Design the part that holds the load capacitor of an RF matching box and connects its drive end to earth.

- Datum: the capacitor's axis, which is level. Directions are seen from the capacitor's side.
- Capacitor: 73 mm across, 140 mm long, 1.65 kg. Its flat end has four M4 threads on a 30 mm square. A 6 mm drive shaft sticks out 20 mm from the middle and turns.
- Behind the part, four conducting posts, 12 mm across with M4 threads, stand on a 68 mm square. They are the earth return.
- A thermostat must sit on the same piece, on the capacitor's side. It has a 17 mm body and two holes for M3, 24 mm apart, in a foot of 32 × 8 mm. There is no access behind it for nuts.
- Current: 40 A rms at 13.56 MHz.
- Earthed sheets lie 49 mm below the axis, 71 mm to the left and 97 mm to the right.
- 300 a year, in dry air.

Everything here meets on two parallel faces, so a flat plate is enough. Copper carries the 40 A from the capacitor to four posts, about 10 A each, and takes heat to the thermostat. It is laser-cut from 3 mm sheet and silver-plated, as RF current stays in the surface.

The body is 84 mm square, which leaves 8 mm beyond the centres of the posts' screws. It ends 7 mm above the sheet below. Both hole patterns are 4.5 mm clearance for M4. The capacitor's screws enter from behind and the posts' screws from the front, outside the capacitor's rim. A 24 mm bore clears the turning shaft.

On the lower right the plate reaches out to 60 mm from the axis for the thermostat. The thermostat's centre is 50 mm to the right and 20 mm down, or 54 mm from the axis, so its body clears the capacitor by about 9 mm. Its two holes are tapped M3, and the 3 mm plate gives one diameter of thread. The plate is earthed, so the thermostat's wires stay out of the high voltage.

The model, in CadQuery:

```python
"""Load mount, drawn lying flat: Z is the capacitor's axis, with the capacitor on the +Z side; +Y is up and +X is right in use."""

import cadquery as cq

CLEAR = {2: 2.4, 2.5: 2.9, 3: 3.4, 4: 4.5, 5: 5.5, 6: 6.6}
CAP_PITCH = 30
POST_PITCH = 68
MOUNT, MOUNT_T, MOUNT_BORE, MOUNT_R, MOUNT_TAB = 84, 3, 24, 8, 20
THERMOSTAT_AT, THERMOSTAT_PITCH = (50, -20), 24

x, y = THERMOSTAT_AT
tab = (  # carries the thermostat
    cq.Workplane("XY")
    .center(x - MOUNT_TAB, y)
    .rect(3 * MOUNT_TAB, MOUNT + 2 * y)
    .extrude(MOUNT_T)
    .edges("|Z")
    .fillet(MOUNT_R)
)

plate = (
    cq.Workplane("XY")
    .rect(MOUNT, MOUNT)
    .extrude(MOUNT_T)
    .edges("|Z")
    .fillet(MOUNT_R)
    .union(tab)
    .faces(">Z")
    .workplane(origin=(0, 0, MOUNT_T))
    .hole(MOUNT_BORE)
    .rarray(POST_PITCH, POST_PITCH, 2, 2)
    .hole(CLEAR[4])
    .rarray(CAP_PITCH, CAP_PITCH, 2, 2)
    .hole(CLEAR[4])
    .pushPoints([(x, y - THERMOSTAT_PITCH / 2), (x, y + THERMOSTAT_PITCH / 2)])
    .hole(3)
)

result = plate
```
